Boards ride on narrow belts along two aluminium rails, and at each rail end the belt turns round an idler that needs a seat. The datum is the rail's end face, at the height of the board's underside. The rail is 16 mm wide, reaches from 42 mm below the datum to 0.3 mm above it, and has M4 threads in its middle, 23 and 35 mm down. The idler's M5 screw lies across the rail, 16 mm out and 12.2 mm down; with its belt the idler is 24.4 mm across. At the exit a plastic guide strip runs on over this part and rests on it. A magazine stands 43.5 mm from the rail. The belt runs 13 mm beside the rail's middle plane and pulls toward the rail with an assumed 100 N. All four corners are needed, left and right, which makes 240 a year.

Four corners in two hands suggest one block that fits them all. It is milled from 6061-T6, 30 × 16 × 50 mm, and anodised black. Everything lies symmetrically about its middle plane, and the M5 thread goes right through, so the idler can sit on either side.

The block is as wide as the rail and level with its top, so the guide strip lies flat across the joint. At 30 mm long it ends about 2 mm in front of the belt and takes a knock from a magazine first, yet leaves 13.5 mm of free gap.

Two M4 screws run lengthwise through it into the rail, with their heads sunk 5 mm. The belt presses the block against the rail, but 5 mm outside the rail's side, so the screws share 100 × 5 / 8 = 63 N. About 6 mm of metal remains between the upper screw hole and the idler's thread.

CAD program (CadQuery, mm):

```python
"""Rail end block. The brief's datum lies at x = 0, z = 880; x runs away from the rail, and y = 0 is the middle plane."""

import cadquery as cq

FREE = {3: 3.4, 4: 4.5, 5: 5.5, 6: 6.6, 8: 9, 10: 11}
BOARD_Z = 880
RAIL_OUT = -20
RAIL_IN = -4
RAIL_LOW = 838
END_BLOCK_L = 30
RAIL_TOP = BOARD_Z + 0.3
END_SCREW_Z = (845, 857)
PULLEY_R = 11.2
EDGE_BELT_T = 1
END_IDLER_X, END_IDLER_Z = 16, BOARD_Z - EDGE_BELT_T - PULLEY_R

half = (RAIL_IN - RAIL_OUT) / 2
block = (
    cq.Workplane("XY", origin=(0, 0, RAIL_LOW - 8))
    .box(END_BLOCK_L, 2 * half, RAIL_TOP - (RAIL_LOW - 8), centered=(False, True, False))
    .edges("|Y")
    .fillet(1.5)
    .copyWorkplane(cq.Workplane("XZ", origin=(0, -half, 0)))
    .pushPoints([(END_IDLER_X, END_IDLER_Z)])
    .hole(5)
    .copyWorkplane(cq.Workplane("YZ", origin=(END_BLOCK_L, 0, 0)))
    .pushPoints([(0, z) for z in END_SCREW_Z])
    .cboreHole(FREE[4], 8, 5)
)

result = block
```
